Design the finger grip for the arm lock of a folding drone. One sits on each end of a sliding lock bar; the user lifts both to free the arm.

- The bar is 8 mm square, with an M4 thread 8 mm deep in its end face. That face is the datum.
- The bar slides in a slot 8.1 mm wide and 12 mm high, in a fork whose side lies 0.2 mm behind the datum. The grips must keep the bar from sliding out endways.
- A pull spring of 0.6 mm wire, 6 mm across, hooks on the grip. Its centre line lies 5.5 mm out from the datum. It pulls with 3 to 5 N and must not slip off.
- Fingers, often gloved, lift with up to 30 N.
- From a few paces, the user must be able to pick out the locks on a black airframe.
- Outdoors, wet, with farm chemicals. 1,600 a year.

Everything here can be round, so it is one turned piece without a second setting. 7075-T6 suits the slim neck, and red anodising makes the lock easy to see on black.

From the bar outward there are four steps:

- An M4 stud, 6.5 mm long, with a relief under the collar so that the collar seats flat. It goes in with medium thread lock; without it, the rotors' vibration could unscrew the grip and let the bar slide out.
- A 12 mm collar, 2.3 mm thick. It is wider than the 8.1 mm slot, so the bar can't slide out.
- A 4 mm neck, 6.4 mm long, where the 6 mm spring hangs between two shoulders.
- A 14 mm knob, 6 mm thick, for the fingers.

The relief is the thinnest part, at 3 mm. A 30 N lift at the middle of the knob acts 12.8 mm from the thread. Even without the collar's support it bends the relief to 145 MPa (384 N mm / 2.65 mm³), which 7075 carries easily.

CAD program (CadQuery, mm):

```python
"""Lock cap. A knob at each end of the lock pin; its neck takes the spring's hook."""

import cadquery as cq

FORK_W = 41
LOCK_L = FORK_W + 0.4
LOCK_STUD = 6.5
KNOB_D = 14
KNOB_H = 6
KNOB_COLLAR = 12
KNOB_NECK = 4
SPRING_SEAT = (23, 29.4)


def turned(*points):
    """The half section of a round piece, from (radius, z) corners."""
    return cq.Workplane("XZ").polyline(points).close()


def lock_cap_section():
    (inner, outer), relief = (y - LOCK_L / 2 for y in SPRING_SEAT), 1.1
    return [(0, -LOCK_STUD), (1.5, -LOCK_STUD), (2, 0.5 - LOCK_STUD), (2, -relief), (1.5, -relief), (1.5, 0), (KNOB_COLLAR / 2, 0), (KNOB_COLLAR / 2, inner),
            (KNOB_NECK / 2, inner), (KNOB_NECK / 2, outer), (KNOB_D / 2, outer), (KNOB_D / 2, outer + KNOB_H), (0, outer + KNOB_H)]


cap = turned(*lock_cap_section()).revolve(360, (0, 0, 0), (0, 1, 0))

result = cap
```
